Design the fixed foot of a robot's waist, 300 a year. Heights are from its underside, positions from the turning axis.

- Below: a stand with M16 threads on a 300 mm square and two 10 mm dowels, 172 mm to either side.
- Above, at 148: the waist reducer's fixed disc, 140 mm across, with nine M10 threads on a 112 mm circle, one 8 mm dowel and a grease drain. Its case, 222 mm across, turns with the turret, whose underside is at 202.
- Centre: a 48 mm cable tube.
- Rear, 246 mm back: an upright connector plate, 186 x 122 mm, centred at 72. The cables need one loose turn inside.
- Also at the rear, 172 mm back: a 25 mm stop post in a socket 36 mm deep, mouth at 144. It is hit sideways with about 23 kN.
- On a side wall: a battery under a 63 x 100 mm cover.

Crashes tip it with 5 kN m. The hall is dusty.

Room for a turn of cable, a stiff deck and a box to the rear make a hollow shape that one sand core can form. I cast it in grey iron: weight does no harm in a part that never moves, and 300 a year carries a pattern. The core rests on prints below and behind, where the base is open anyway.

The body is 312 mm square with large corners and 10 mm walls, on a 370 mm foot 22 mm thick. The deck under the reducer is 20 mm, with a 140 mm pilot 5 mm deep to centre the disc. A collar rises to 194 round the turning case and shields it from falling fibre.

The stop's socket gets a boss of 32 mm radius that reaches down to 84, so the blow goes into solid iron. One stand dowel has a round hole and the other a slot, so any base fits any stand. The drain leads through the deck to a plug on the side.

The part in CadQuery (millimetres):

```python
"""Base."""

import math
import cadquery as cq

X, Y, Z = cq.Vector(1, 0, 0), cq.Vector(0, 1, 0), cq.Vector(0, 0, 1)
PITCH = {3: 0.5, 4: 0.7, 5: 0.8, 6: 1, 8: 1.25, 10: 1.5, 12: 1.75, 16: 2}
CLEAR = {3: 3.4, 4: 4.5, 5: 5.5, 6: 6.6, 8: 9, 10: 11, 12: 13.5, 16: 17.5}
POINT = math.tan(math.radians(20))  # height of a 140 degree drill's point over its radius
STOCK = 2.5
DRAFT = 2
WIDE_STOCK, FACE_DRAFT = 5.5, 1.2  # at the parting, where a wide machined face stands along the pull
BLEND = 3  # inside corners of castings; where one is drawn sharp, the pattern maker fillets it
DOWEL_SLIP = 0.1
DOWEL_ROOM = 1
CORD_RECESS = 1.5


def polar(r, angle):
    return cq.Vector(r * math.cos(math.radians(angle)), r * math.sin(math.radians(angle)), 0)


def circle_of(pcd, count):
    """A bolt circle; it straddles the axes."""
    return [polar(pcd / 2, 180 / count + 360 * k / count) for k in range(count)]


def corners(a, b):
    return [cq.Vector(i * a / 2, j * b / 2, 0) for i, j in ((1, 1), (-1, 1), (-1, -1), (1, -1))]


def moved(points, by):
    return [p + by for p in points]


def turned(*profile):
    """A solid of revolution about Z from (diameter, z) corners."""
    return cq.Workplane("XZ").polyline([(d / 2, z) for d, z in profile]).close().revolve(360, (0, 0), (0, 1))


def cutters(at, way, *profile):
    """Turned tools at the points `at` of a face that looks along `way`."""
    across = Y if abs(way.x) > 0.9 else X
    tool = turned(*profile).val()
    return cq.Workplane().newObject([tool.moved(cq.Location(cq.Plane(p, across, way))) for p in at])


def bore(at, way, d, depth, lead=0):
    """Round holes with flat floors, from the points `at` of a face that looks along `way`; `lead` chamfers the mouth."""
    mouth = [(d + 2 * lead, 0), (d, -lead)] if lead else [(d, 0)]
    return cutters(at, way, (0, 0), *mouth, (d, -depth), (0, -depth))


def tap(at, way, d, depth, drill=0, fine=0):
    """Tapped holes. A blind one is drilled two pitches deeper; `drill` gives another depth, as for a through hole."""
    pitch = fine or PITCH[d]
    core = round(d - pitch + 0.01, 1)
    drilled = drill or depth + 2 * pitch
    floor = [(core, -depth), (core, -drilled), (0, -drilled - POINT * core / 2)] if drilled > depth else [(0, -depth)]
    return cutters(at, way, (0, 0), (d, 0), (d, -depth), *floor)


def rounded(length, width, r):
    return cq.Sketch().rect(length, width).vertices().fillet(r)


def drafted(length, width, r, start, end, edge=0, draft=DRAFT, x=0, y=0):
    """A rounded rectangle drawn from z = start up to z = end, narrowing by the draft, with its far edge rounded."""
    solid = cq.Workplane("XY", origin=(x, y, start)).placeSketch(rounded(length, width, r)).extrude(end - start, taper=draft)
    return solid.faces(">Z").edges().fillet(edge) if edge else solid


def blended(body, part):
    """Joins a part to a casting and fillets the edges where the two meet."""
    old = cq.Compound.makeCompound(body.edges().vals() + part.edges().vals())

    def is_seam(edge):
        middle = cq.Vertex.makeVertex(*edge.positionAt(0.5).toTuple())
        return edge.Center().z > 0 and old.distance(middle) > 0.01

    return body.union(part).edges().filter(is_seam).fillet(BLEND)


FOOT_Z, TURRET_Z = 418, 620  # heights above the floor of the base's underside and of the turret's; the part itself is drawn from its underside
ZERO_KEY = 10

# the waist's reducer
GEAR_REACH = 54  # carrier's face from the case's seat
GEAR_CARRIER = 140
GEAR_OUT_HOLES = [polar(56, third + a) for third in (0, 120, 240) for a in (-22, 0, 22)]
GEAR_PIN = polar(56, -60)  # reamed hole between the carrier's groups of screws, seen from above
GEAR_DOWEL_D, GEAR_DOWEL_OUT = 8, 8  # diameter, and how far it stands out of the carrier

FOOT_SIZE, FOOT_R, FOOT_BOLTS = 370, 16, corners(300, 300)
FOOT_DOWEL_Y, FOOT_DOWEL_D = 172, 10
FOOT_T, BASE_WALL = 22, 10
BASE_SIZE, BASE_R, BASE_HIGH, BASE_DRAFT, BASE_EDGE = 312, 100, 150, 4, 18
COLLAR_R, COLLAR_WALL, COLLAR_TOP = 128, 12, 194
CARRIER_SEAT = TURRET_Z - FOOT_Z - GEAR_REACH
DECK_UNDER = CARRIER_SEAT - 20
BOX_END, BOX_WIDE, BOX_HIGH = -246, 204, 146
HATCH_WIDE, HATCH_HIGH, HATCH_Z = 152, 96, 72
SLEEVE_PILOT = 48
SLEEVE_HOLES = circle_of(65, 4)
HARNESS_REACH = 22
COIL_R, COIL_CLIP = 112, 45  # the harness makes one turn in the base, and is clipped at this angle
DRAIN_AT, DRAIN_D, DRAIN_Z, DRAIN_OUT, DRAIN_CORD = polar(56, 60), 8, CARRIER_SEAT - 10, 140, 15  # the waist's grease leaves through carrier and deck
DRAIN_FACE = 8
PANEL_HOLES = [cq.Vector(BOX_END, i * 86, HATCH_Z + j * 52) for i in (-1, 1) for j in (-1, 0, 1)]
STOP_X = -172
STOP_D = 25
STOP_SOCKET = 36
STOP_BOSS_R = 32
STOP_BOSS_UNDER = 84
STOP_SEAT = BOX_HIGH - 2
WAIST_BUFFER_D = 65
SLOT_RUN = 2  # the far dowel stands in a slot that points at the near one, so that any base goes onto any pedestal
PILOT_BOSS_D, PILOT_DEEP = 166, 5
BOSS_TOP = CARRIER_SEAT + PILOT_DEEP + STOCK
BATTERY_AT, BATTERY_PAD, BATTERY_TOP, BATTERY_WALL = cq.Vector(-196, BOX_WIDE / 2, 82), 90, 138, 16
BATTERY = cq.Plane(origin=BATTERY_AT, xDir=(-1, 0, 0), normal=(0, 1, 0))
CELL_AT, BOARD_AT, BACKUP_AT, BACKUP_HOLE = cq.Vector(-4, -4, 0), cq.Vector(0, 28, 0), cq.Vector(-12, -31, 0), 20  # the hole passes the board's plug
BOARD_HOLES = corners(48, 28)
CLIP_REACH = 15
HOOD_HOLES = [cq.Vector(s * 36.5, 0, 0) for s in (1, -1)]


def on_battery_pad(*points):
    return [BATTERY.toWorldCoords(p) for p in points]


# casting
casting = drafted(BASE_SIZE, BASE_SIZE, BASE_R, -STOCK, BASE_HIGH, BASE_EDGE, BASE_DRAFT)
casting = casting.union(drafted(FOOT_SIZE, FOOT_SIZE, FOOT_R, -STOCK, FOOT_T, 3))
casting = casting.edges(cq.selectors.BoxSelector((-160, -160, FOOT_T - 0.5), (160, 160, FOOT_T + 0.5), boundingbox=True)).fillet(8)

box_length = -BOX_END + WIDE_STOCK
casting = blended(casting, drafted(box_length, BOX_WIDE, 12, -STOCK, BOX_HIGH, 5, FACE_DRAFT, x=-box_length / 2))

inner = 2 * (COLLAR_R - COLLAR_WALL)
collar = turned(
    (inner - 12, BASE_HIGH - 1), (2 * COLLAR_R + 10, BASE_HIGH - 8), (2 * COLLAR_R, BASE_HIGH + 8),
    (2 * COLLAR_R - 3, COLLAR_TOP - 2), (2 * COLLAR_R - 7, COLLAR_TOP),
    (inner + 3, COLLAR_TOP), (inner - 1, COLLAR_TOP - 2), (inner - 4, BASE_HIGH + 4),
)
casting = blended(casting, collar)

pilot_boss = cq.Workplane("XY", origin=(0, 0, BASE_HIGH - 1)).circle(PILOT_BOSS_D / 2).extrude(BOSS_TOP - BASE_HIGH + 1, taper=DRAFT)
battery_pad = drafted(BATTERY_PAD, 20, 4, -STOCK, BATTERY_TOP, 0, FACE_DRAFT, x=BATTERY_AT.x, y=BATTERY_AT.y + WIDE_STOCK - 10)
casting = casting.union(pilot_boss).union(battery_pad)

# The hollow of the base and of its connector box, open below and at the rear.
inside = BASE_SIZE - 2 * BASE_WALL
length = -BOX_END - 16 - 60
hatch = (
    cq.Workplane("YZ", origin=(BOX_END + 30, 0, HATCH_Z))
    .placeSketch(rounded(HATCH_WIDE, HATCH_HIGH, 8))
    .extrude(-45)
)
stop_boss = (
    cq.Workplane(cq.Plane(origin=(STOP_X, 0, BOX_HIGH - 10), xDir=(1, 0, 0), normal=(0, 0, -1)))
    .circle(STOP_BOSS_R)
    .extrude(BOX_HIGH - 10 - STOP_BOSS_UNDER, taper=DRAFT)
    .faces("<Z").edges().fillet(6)
)
room = (
    drafted(inside, inside, BASE_R - BASE_WALL, -STOCK, DECK_UNDER - STOCK, BASE_EDGE - 4, BASE_DRAFT)
    .union(drafted(length, BOX_WIDE - 2 * BASE_WALL - 2, 10, BASE_WALL, BOX_HIGH - 20, 6, x=-60 - length / 2))
    .union(hatch)
    .cut(stop_boss)
)

# underside and rear face
base = casting.cut(room).intersect(cq.Workplane("XY", origin=(BOX_END, -250, 0)).box(500, 500, 250, centered=False))

# foot
dowel_slot = cq.Workplane("XY", origin=(0, FOOT_DOWEL_Y, 0)).slot2D(SLOT_RUN + FOOT_DOWEL_D, FOOT_DOWEL_D, 90).extrude(FOOT_T + 1)
base = (
    base.cut(dowel_slot)
    .edges(cq.selectors.BoxSelector((-7, FOOT_DOWEL_Y - 8, -0.1), (7, FOOT_DOWEL_Y + 8, 0.1), boundingbox=True))
    .chamfer(0.5)
    .cut(bore([Y * -FOOT_DOWEL_Y], -Z, FOOT_DOWEL_D, FOOT_T + 1, 0.5))
    .cut(bore(moved(FOOT_BOLTS, Z * (FOOT_T + 1)), Z, 36, 3))
    .cut(bore(moved(FOOT_BOLTS, Z * (FOOT_T - 2)), Z, CLEAR[16], FOOT_T))
)

# deck, from above
seat = Z * CARRIER_SEAT
base = (
    base.cut(bore([Z * BOSS_TOP], Z, PILOT_BOSS_D + 6, STOCK))
    .cut(bore([Z * (BOSS_TOP - STOCK)], Z, GEAR_CARRIER, PILOT_DEEP, 0.5))
    # wide enough for the pitch errors of two makers: only the pilot centres; the carrier seats only with its drain over the base's
    .cut(bore([GEAR_PIN + seat], Z, GEAR_DOWEL_D + DOWEL_SLIP, GEAR_DOWEL_OUT + DOWEL_ROOM, 0.5))
    .cut(bore([Z * (DECK_UNDER - STOCK)], -Z, 146, STOCK))
    .cut(bore(moved(GEAR_OUT_HOLES, seat), Z, CLEAR[10], 24))
    .cut(bore([seat], Z, SLEEVE_PILOT + 1, 24, 0.5))
    .cut(tap(moved(SLEEVE_HOLES, seat), Z, 5, 20, 20))
)

# deck, from below
post = polar(COIL_R - HARNESS_REACH, COIL_CLIP)
base = (
    base.cut(bore([post + Z * (DECK_UNDER - STOCK)], -Z, 16, STOCK))
    .cut(tap([post + Z * DECK_UNDER], -Z, 6, 12))
    .cut(tap([cq.Vector(-54, 0, DECK_UNDER)], -Z, 5, 10))
)

# connector panel, stop and zero notch
notch = (
    cq.Workplane("XY", origin=(0, COLLAR_R - 6, COLLAR_TOP))
    .placeSketch(rounded(ZERO_KEY, 26, 4.5))
    .extrude(-5)
)
base = (
    base.cut(tap(PANEL_HOLES, -X, 5, 12))
    .cut(bore([cq.Vector(STOP_X, 0, BOX_HIGH + 3)], Z, WAIST_BUFFER_D + 2, 5))
    .cut(bore([cq.Vector(STOP_X, 0, STOP_SEAT)], Z, STOP_D, STOP_SOCKET, 0.5))
    .cut(tap([cq.Vector(STOP_X, 0, STOP_SEAT - STOP_SOCKET)], Z, 8, 17))
    .cut(notch)
)

# drain, with a spot face and an M10 x 1 thread for a DIN 908 plug
drain_port = cq.Vector(DRAIN_AT.x, DRAIN_OUT, DRAIN_Z)
base = (
    base.cut(bore([DRAIN_AT + seat], Z, DRAIN_CORD, CORD_RECESS))
    .cut(bore([DRAIN_AT + seat], Z, DRAIN_D, CARRIER_SEAT - DRAIN_Z))
    .cut(bore([drain_port + Y * DRAIN_FACE], Y, 16, DRAIN_FACE))
    .cut(tap([drain_port], Y, 10, 10, DRAIN_OUT - DRAIN_AT.y + DRAIN_D / 2, 1))
)

# battery pad
battery_face = (
    cq.Workplane("XZ", origin=(BATTERY_AT.x, BATTERY_AT.y + WIDE_STOCK + 1, BATTERY_AT.z))
    .placeSketch(rounded(BATTERY_PAD + 8, 2 * (BATTERY_AT.z - FOOT_T - 2), 11))
    .extrude(WIDE_STOCK + 1)
)
base = (
    base.cut(battery_face)
    .cut(bore(on_battery_pad(BACKUP_AT), Y, BACKUP_HOLE, BATTERY_WALL))
    .cut(tap(on_battery_pad(*moved(BOARD_HOLES, BOARD_AT)), Y, 3, 7))
    .cut(tap(on_battery_pad(*HOOD_HOLES), Y, 4, 7))
    .cut(tap(on_battery_pad(CELL_AT + Y * CLIP_REACH), Y, 5, 7.5))
)

result = base
```
